We need the moving front of a cleaning robot, 2,000 a year. It touches obstacles at up to 0.6 m/s, slides back 2 mm, and trips two switches.

Coordinates are from the centre line, with front negative, and height from the floor. It slides on the chassis plate, top at 185, held from below by 4.2 mm tapping screws at (±148,−290), (±222,−215), (±243,−150), which run back 2 mm in slots. The plate is cut away for the camera across x ±62, back to y −284. Springs of 9.6 mm push at (±120,−318,183), switch plungers at (±88,−318,193). The plate stops it with lugs at y −316, x ±110 and ±130.

A side brush with a disc 122 mm across turns at (−190,−250), from 38 up, and must be covered. Side hatches lie below 119.8 and start at y −188.2 at their top, −189.1 at their foot. Fixed side covers start at −108.5 at height 178 and −107.9 at 121, and at −107.8 or further back above 178. The top is the floor of a lidar slot, at 223. A fixed wall closes the slot at the back, from 223.5 up, with its front face along (±30,−236), (±44,−262), (±290,−99). Behind it, fixed posts 20 mm thick rise from the chassis plate past the top at (±120,−185). A camera looks out 35° upward through 66 x 15 mm at (0,−313,205), on 3.5 mm tapping screws at (±46,−307,181).

Stay within x ±280 and y −340.

This is a large shell with bosses and ribs inside, so it is moulded in black ABS with a 3 mm wall and drawn upward.

The left corner is round, with a radius of 146 mm. The same curve on the right would let the brush's disc stick out by about 11 mm, so that corner is squared off to a 45 mm radius. The rear edge ends at y −111.5 at the top and −110.4 at height 121, which leaves at least 0.5 mm to the side covers after the 2 mm of travel. The cut-outs for the hatches start at y −191, which leaves 0.8 mm there.

Six bosses of 11 mm stand on the chassis plate and take the screws. Ribs 2.2 mm thick end at y −318: two seat each spring, two more meet the lugs after 2 mm, and one presses each switch. How these thin ribs take a blow at full speed has to be tested. A recess in the nose gives the camera a tilted panel and a free view upward.

The part in build123d (millimetres):

```python
"""Bumper."""

import math
from collections import namedtuple
from functools import cache
from build123d import *

Plan = namedtuple("Plan", "half front rear r_front r_rear")
SIDES = (1, -1)  # left, right
UP = Vector(0, 0, 1)
DOWN = Vector(0, 0, -1)
LEFT = Vector(1, 0, 0)
BACK = Vector(0, 1, 0)
FRONT = Vector(0, -1, 0)
FAR = 900  # beyond the robot, for cuts that run right through
WALL, SEAM, DRAFT = 3, 0.5, 0.6
END_R, SIDE_R = 1600, 6000  # crown of nose and back, and of the flanks
SILL_Z = 36
WAIST_Z = 178
SLOT_Z0 = 223
BASE = Plan(275, -328, 288, 146, 90)  # at WAIST_Z; all behind the bumper's rear edge is cut off
FLARE = 1.6
CHAMFER_IN = 7
SLOT_END_Y = -109
NOSE_XY, NOSE_R, NOSE_ANGLES = (-216, -289), 45, (186, 279)  # the square corner over the side brush
HATCH_Y0 = -191
HATCH_Y1 = 62
HATCH_Z = 121
HATCH_R = 8
SLOT_WALL = ((30, -236), (44, -262), (290, -99))
RECESS_Y, RECESS_Z, RECESS_HALF = -323, 191, (66, 87)
CAMERA_TILT, CAMERA_WINDOW, CAMERA_EAR = 55, (66, 15), (46, 6, -24)
CAMERA_PANELS, PANEL_RISE = {False: ((60, -14), (73, 14)), True: ((68, -12), (46, 13))}, 1.6  # half width and place of the panel's lower and upper edge: False is the bumper's camera, True another one, not on this part
BROW = ((-305, 48, 46), (-294, 56, 49), (-284, 70, 54), (-276, 94, 61), (-268, 128, 72))  # for the other camera only: y, half width below, half width above
BROW_LIP_Z = (652.5, 655.5)
BOSS_D = 7.5
PILOT_D = 2.8
CHASSIS_Z, CHASSIS_T = 181, 4
CHASSIS_TOP = CHASSIS_Z + CHASSIS_T
BUMPER_SCREWS, BUMPER_BOSS_D = ((148, -290), (222, -215), (243, -150)), 11
BUMPER_TRAVEL = 2
BUMPER_SEAT_Y = -318
BUMPER_SPRING_X = 120
BUMP_SWITCH_X = 88
PLUNGER_Z = 193


def both(points):
    """The points and their mirror images in x."""
    return [(side * p[0], *p[1:]) for p in points for side in SIDES]


def facing(at, way):
    """A plane at a point, with its normal along way and its x as near to the robot's left as it can be."""
    way = Vector(way).normalized()
    return Plane(at, x_dir=BACK if abs(way.X) > 0.999 else LEFT - way * way.X, z_dir=way)


def slab(x0, x1, y0, y1, z0, z1):
    return Solid.make_box(abs(x1 - x0), abs(y1 - y0), abs(z1 - z0), Plane((min(x0, x1), min(y0, y1), min(z0, z1))))


def peg(at, way, d, length, end_d=None):
    """A cylinder from a point along way, or a cone if end_d is given."""
    if end_d is None:
        return Solid.make_cylinder(d / 2, length, facing(at, way))
    return Solid.make_cone(d / 2, end_d / 2, length, facing(at, way))


def drafted(length, angle=DRAFT):
    return length * math.tan(math.radians(angle))


def pad(at, way, width, height, radius, length, angle=DRAFT):
    """A rounded rectangle at a point, drawn out along way and growing by its draft."""
    with BuildPart(mode=Mode.PRIVATE) as part:
        for run in (0, length):
            grow = drafted(run, angle)
            with BuildSketch(facing(at, way).offset(run)):
                if 2 * radius >= height:
                    SlotOverall(width + 2 * grow, height + 2 * grow)
                else:
                    RectangleRounded(width + 2 * grow, height + 2 * grow, radius + grow)
        loft(ruled=True)
    return part.part.solid()


def screw_bosses(tips, way, skin, d=BOSS_D, pilot=PILOT_D):
    """Cored bosses from their tips along way to the wall; skin is the piece's form at half its wall."""
    reach = 45
    for tip in tips:
        boss = peg(tip, way, d, reach, d + 2 * drafted(reach)).intersect(skin).solids().sort_by_distance(tip)[0]
        depth = (peg(tip, way, 0.5, reach) & boss).volume / (math.pi * 0.25**2) - 1
        add(boss)
        add(peg(tip, way, pilot + 0.1, depth, pilot + 0.1 - 2 * drafted(depth)), mode=Mode.SUBTRACT)


def arcs(plan):
    """Nose, front corner, flank, rear corner and back of the left half: (centre, radius, first angle, last angle)."""
    nose, flank, back = Vector(0, plan.front + END_R), Vector(plan.half - SIDE_R, 0), Vector(0, plan.rear - END_R)
    corners = []
    for end, way, r in ((nose, -1, plan.r_front), (back, 1, plan.r_rear)):
        x = plan.half - r
        for _ in range(8):
            y = end.Y + way * math.sqrt((END_R - r) ** 2 - x**2)
            x = flank.X + math.sqrt((SIDE_R - r) ** 2 - y**2)
        corners.append(Vector(x, y))
    fore, aft = corners
    turns = [-math.pi / 2, *(math.atan2(v.Y, v.X) for v in (fore - nose, fore - flank, aft - flank, aft - back)), math.pi / 2]
    circles = ((nose, END_R), (fore, plan.r_front), (flank, SIDE_R), (aft, plan.r_rear), (back, END_R))
    return [(*circle, *turns[k:k + 2]) for k, circle in enumerate(circles)]


def spot(plan, station, inset, z):
    """A point of a plan. Stations count its arcs from the middle of the nose: 0 to 5 on the left, 0 to -5 on the right."""
    k = min(int(abs(station)), 4)
    centre, r, first, last = arcs(plan)[k]
    turn = first + (last - first) * (abs(station) - k)
    return Vector(math.copysign(1, station) * (centre.X + (r - inset) * math.cos(turn)), centre.Y + (r - inset) * math.sin(turn), z)


def stations(first, last, count):
    return [s - 10 if s > 5 else s for s in (first + (last - first) * k / (count - 1) for k in range(count))]


SPANS = ((-1, 1), (1, 2), (2, 3), (3, 4), (4, 6), (-4, -3), (-3, -2), (-2, -1))


def base_outline(inset, z):
    """The bumper's outline: the front right corner is squared off over the side brush."""
    def nose(angle):
        return Vector(*NOSE_XY, z) + Vector(NOSE_R - inset, 0).rotate(Axis.Z, angle)
    flank = [spot(BASE, s, inset, z) for s in (-2, -1.95, -1.9)]
    corner = [nose(NOSE_ANGLES[0]), nose(sum(NOSE_ANGLES) / 2), nose(NOSE_ANGLES[1])]
    rest = [Edge.make_three_point_arc(*(spot(BASE, s, inset, z) for s in stations(*span, 3))) for span in SPANS[:-1]]
    return Wire([*rest, Edge.make_three_point_arc(*flank), Edge.make_line(flank[2], corner[0]), Edge.make_three_point_arc(*corner), Edge.make_line(corner[2], spot(BASE, -1, inset, z))])


def ruled(*wires):
    return Solid.make_loft(wires, ruled=True)


def across(profile, x0=-FAR, x1=FAR):
    """A side view of (y, z) corners, drawn across the robot."""
    return Solid.extrude(Face(Wire.make_polygon([(x0, y, z) for y, z in profile])), LEFT * (x1 - x0))


def camera_plane(brow):
    """At the middle of a depth camera's window; z runs along its screws, toward the wall."""
    fall = math.tan(math.radians(90 - CAMERA_TILT))
    if brow:
        return Plane((0, BROW[0][0] + 16, BROW_LIP_Z[0] - 16 * fall), x_dir=LEFT, z_dir=FRONT)
    return Plane((0, RECESS_Y + 14 * fall, RECESS_Z + 14), x_dir=LEFT, z_dir=UP)


def camera_screws(brow):
    return [camera_plane(brow).from_local_coords(p) for p in both([CAMERA_EAR])]


def camera_window(brow):
    with BuildPart(mode=Mode.PRIVATE) as part:
        for z, grow in ((-8, 0), (3, 0.4)):
            with BuildSketch(Plane((0, 0, z)).rotated((CAMERA_TILT, 0, 0))):
                SlotOverall(CAMERA_WINDOW[0] + grow, CAMERA_WINDOW[1] + grow)
        loft(ruled=True)
    return part.part.moved(camera_plane(brow).location)


def camera_panel(brow):
    face = Plane.XY.rotated((CAMERA_TILT, 0, 0))
    corners = [*CAMERA_PANELS[brow], *((-x, y) for x, y in CAMERA_PANELS[brow][::-1])]
    with BuildPart(mode=Mode.PRIVATE) as part:
        with BuildSketch(Plane((0, 0, PANEL_RISE), face.x_dir, face.z_dir)) as panel:
            Polygon(*corners, align=None)
            fillet(panel.vertices(), 3)
        extrude(amount=PANEL_RISE + 1, dir=DOWN)
    return part.part.moved(camera_plane(brow).location)


def lifted(points, z):
    return [(x, y, z) for x, y in points]


def slot_line(behind):
    """The left half of the wall that closes the lidar's slot, moved back by so much."""
    (x0, y0), (x1, y1), (x2, y2) = SLOT_WALL
    return [(x0 + 0.6 * behind, y0 + behind), (x1 + 0.15 * behind, y1 + 1.35 * behind), (x2, y2 + 1.2 * behind)]


def ahead_of_slot_wall(behind, z):
    left = slot_line(behind)
    with BuildSketch(Plane.XY.offset(z), mode=Mode.PRIVATE) as sketch:
        Polygon(*[(-x, y) for x, y in left[::-1]], *left, (left[2][0], -FAR / 2), (-left[2][0], -FAR / 2), align=None)
        fillet([v for v in sketch.vertices() if abs(abs(v.X) - left[0][0]) < 0.01], 8 + behind)
        fillet([v for v in sketch.vertices() if abs(abs(v.X) - left[1][0]) < 0.01], 9 - behind)
    return sketch.sketch.face().outer_wire()


def hatch_opening(gap, hinge_gap=None):
    y0, y1, top = HATCH_Y0 + (hinge_gap or gap), HATCH_Y1 - gap, HATCH_Z - gap
    with BuildPart(mode=Mode.PRIVATE) as part:
        with BuildSketch(Plane.YZ.offset(BASE.half - 20)) as side:
            Polygon((y0 - drafted(top), 0), (y1 + drafted(top), 0), (y1, top), (y0, top), align=None)
            fillet(side.vertices().group_by(Axis.Y)[-1], HATCH_R - gap)
        extrude(amount=30)
    return part.part


def bumper_recess(inset):
    low, high = RECESS_HALF
    rise, lean = SLOT_Z0 - RECESS_Z, math.tan(math.radians(90 - CAMERA_TILT))
    spread = (high - low) / rise
    def level(z):
        half, back = low + spread * (z - RECESS_Z) + inset * math.hypot(1, spread), RECESS_Y + lean * (z - RECESS_Z) + inset * math.hypot(1, lean)
        return Wire.make_polygon([(-half, RECESS_Y - 20, z), (half, RECESS_Y - 20, z), (half, back, z), (-half, back, z)])
    return ruled(level(RECESS_Z - inset), level(SLOT_Z0 + 5))


@cache
def bumper_form(inset):
    low = SILL_Z - 30 * bool(inset)
    flare = FLARE * (WAIST_Z - low) / (WAIST_Z - SILL_Z)
    return ruled(base_outline(inset - flare, low), base_outline(inset, WAIST_Z), base_outline(inset + CHAMFER_IN - inset / 7, SLOT_Z0 - inset)).cut(bumper_recess(inset))


with BuildPart() as part:
    add(bumper_form(0))
    add(bumper_form(WALL), mode=Mode.SUBTRACT)
    end = SLOT_END_Y - SEAM - BUMPER_TRAVEL  # this seam is wider by the bumper's travel
    add(across([(end + drafted(SLOT_Z0 - HATCH_Z), HATCH_Z - 1), (end, SLOT_Z0 + 1), (FAR, SLOT_Z0 + 1), (FAR, 0), (SLOT_END_Y, 0)]), mode=Mode.SUBTRACT)
    inside = slab(-FAR, FAR, -FAR, FAR, SLOT_Z0 - 2 * WALL, SLOT_Z0 + 1) & bumper_form(WALL + 3).moved(Pos(Z=WALL + 5))
    add(inside.cut(Solid.extrude(Face(ahead_of_slot_wall(WALL + 2, WAIST_Z)), UP * 60), slab(-FAR, FAR, -FAR, SLOT_WALL[1][1], 0, FAR)), mode=Mode.SUBTRACT)
    add(camera_panel(False))
    add([hatch_opening(0), hatch_opening(0).mirror(Plane.YZ), camera_window(False)], mode=Mode.SUBTRACT)
    screw_bosses(lifted(both(BUMPER_SCREWS), CHASSIS_TOP), UP, bumper_form(WALL / 2), BUMPER_BOSS_D, PILOT_D + 0.5)
    feet = [*((BUMPER_SPRING_X + offset, CHASSIS_Z - 4) for offset in (-10, -3, 3, 10)), (BUMP_SWITCH_X, PLUNGER_Z - 4)]  # ribs for the springs, the stops and the switches
    ahead = across([(-FAR, 0), *((BUMPER_SEAT_Y + drafted(z - PLUNGER_Z), z) for z in (0, SLOT_Z0)), (-FAR, SLOT_Z0)])
    ribs = [pad((x, BUMPER_SEAT_Y - 4, z), UP, 2.2, 10, 0.3, 24) & ahead for x, z in both(feet)]
    add([rib & bumper_form(WALL / 2) for rib in ribs])
    screw_bosses(camera_screws(False), UP, bumper_form(WALL / 2))

result = part.part
```
